- Stops and steadies a drone's folding arm when it swings open. The arm is a 20 mm tube that enters sideways.
- Datum: the tube's axis, 13 mm below an upper plate. A 1 mm steel strip on the lower plate has its top face 12 mm below the axis.
- An upright M3 screw passes through both plates 14.5 mm from the axis, on the closed side.
- A 3 mm pin stands 1.5 mm above the strip, 2 mm from the axis on the open side, and keeps the part from turning.
- A silicone pad, 8 × 6 × 2 mm, takes the tube's arrival and must end squeezed by 0.5 mm. A hard stop follows 0.5 mm later.
- A snap button under the tube, 19 mm further out, catches on the steel strip and holds the tube against the pad.
- Loads: 143 N upward from the tube in flight; 268 N into the closed side from a knock.
- 2,000 a year are needed.

The 143 N would bend free jaws, so I let them fill the space. The upper jaw lies flat on the plate and the lower one on the steel strip, and the load goes straight through as pressure. That makes a C, 25 mm high and 10 mm wide, with a round-backed post for the screw.

The jaws stand 0.04 mm inside the tube's surface on each side, so they guide it without rattle, and their mouth flares by 1 mm a side. The throat lies 11.5 mm from the axis: a 2 mm pad there is squeezed to 1.5. Two ribs beside the pad, curved like the tube, meet it 0.5 mm further on and carry a knock at about 5 MPa.

At 2,000 a year I mould it in ABS, parted across the tube. The screw hole is cored from both ends, and a 3.1 mm hole takes the pin.

The part in CadQuery (millimetres):

```python
"""Outer mount. A post with two jaws, which lie flat on the top plate and the strike and pass lift and landings on. Its throat holds the buffer, between two ribs."""

from math import sqrt
import cadquery as cq

LEAD_IN = 0.5
PLATE_GAP = 26
DRAFT = 1
TUBE_D = 20
POST_D = 8
PIVOT_D = 3.2
LATCH_POST = 14.5
JAW_W = 10
JAW_ROOT = 11.5
JAW_FILLET = 1.5
JAW_TIP = 8
JAW_GRIP = 0.04  # the jaws only guide the tube; the buffer and the snap button hold it
BUFFER_H = 6
OVERTRAVEL = 0.5
RIB_TO = 6
STRIKE_T = 1
PIN_AT = 2
PIN_HOLE = 3.1


def post_hole(length):
    """A screw hole cored from both ends."""
    waist, mouth = PIVOT_D / 2 - 0.03, PIVOT_D / 2 + 0.1
    return (
        cq.Workplane("XZ")
        .polyline([(0, -length / 2), (mouth, -length / 2), (waist, 0), (mouth, length / 2), (0, length / 2)])
        .close()
        .revolve(360, (0, 0, 0), (0, 1, 0))
    )


def pin_hole():
    """In the outer mount's lower jaw, which stands on the strike"""
    depth = (PLATE_GAP - TUBE_D) / 2 - STRIKE_T + JAW_GRIP
    return (
        cq.Workplane("XZ", origin=(0, PIN_AT, STRIKE_T - PLATE_GAP / 2))
        .polyline([(0, 0), (PIN_HOLE / 2 + LEAD_IN, 0), (PIN_HOLE / 2, LEAD_IN), (PIN_HOLE / 2, depth), (0, depth)])
        .close()
        .revolve(360, (0, 0, 0), (0, 1, 0))
    )


seat, top, heel, pocket = TUBE_D / 2 - JAW_GRIP, PLATE_GAP / 2, -LATCH_POST - POST_D / 2, BUFFER_H / 2 + 0.4
rib_top, rib_foot = [(-OVERTRAVEL - sqrt((TUBE_D / 2) ** 2 - z ** 2), z) for z in (RIB_TO, pocket)]

mount = (
    cq.Workplane("YZ")
    .moveTo(heel - 1, top + 1)
    .lineTo(JAW_TIP, top + 1)
    .lineTo(JAW_TIP, seat + 1)
    .lineTo(JAW_TIP / 2, seat)  # the mouth has a lead-in
    .lineTo(-JAW_ROOT + JAW_FILLET, seat)
    .tangentArcPoint((-JAW_FILLET, -JAW_FILLET))
    .lineTo(-JAW_ROOT, RIB_TO + JAW_FILLET)
    .tangentArcPoint((JAW_FILLET, -JAW_FILLET))
    .lineTo(*rib_top)
    .radiusArc(rib_foot, -TUBE_D / 2)
    .lineTo(-JAW_ROOT, pocket)
    .lineTo(-JAW_ROOT, -pocket)
    .lineTo(rib_foot[0], -pocket)
    .radiusArc((rib_top[0], -RIB_TO), -TUBE_D / 2)
    .lineTo(-JAW_ROOT + JAW_FILLET, -RIB_TO)
    .tangentArcPoint((-JAW_FILLET, -JAW_FILLET))
    .lineTo(-JAW_ROOT, -seat + JAW_FILLET)
    .tangentArcPoint((JAW_FILLET, -JAW_FILLET))
    .lineTo(JAW_TIP / 2, -seat)
    .lineTo(JAW_TIP, -seat - 1)
    .lineTo(JAW_TIP, -top - 1)
    .lineTo(heel - 1, -top - 1)
    .close()
    .extrude(JAW_W / 2 + 1, both=True, taper=DRAFT * 0.6)
)

# the post is round at the back
outline = (
    cq.Workplane("XY", origin=(0, heel + TUBE_D, STRIKE_T - top))
    .slot2D(2 * TUBE_D, JAW_W, 90)
    .extrude(PLATE_GAP - STRIKE_T)
)

result = (
    mount.intersect(outline)
    .cut(post_hole(PLATE_GAP).translate((0, -LATCH_POST, 0)))
    .cut(pin_hole())
)
```
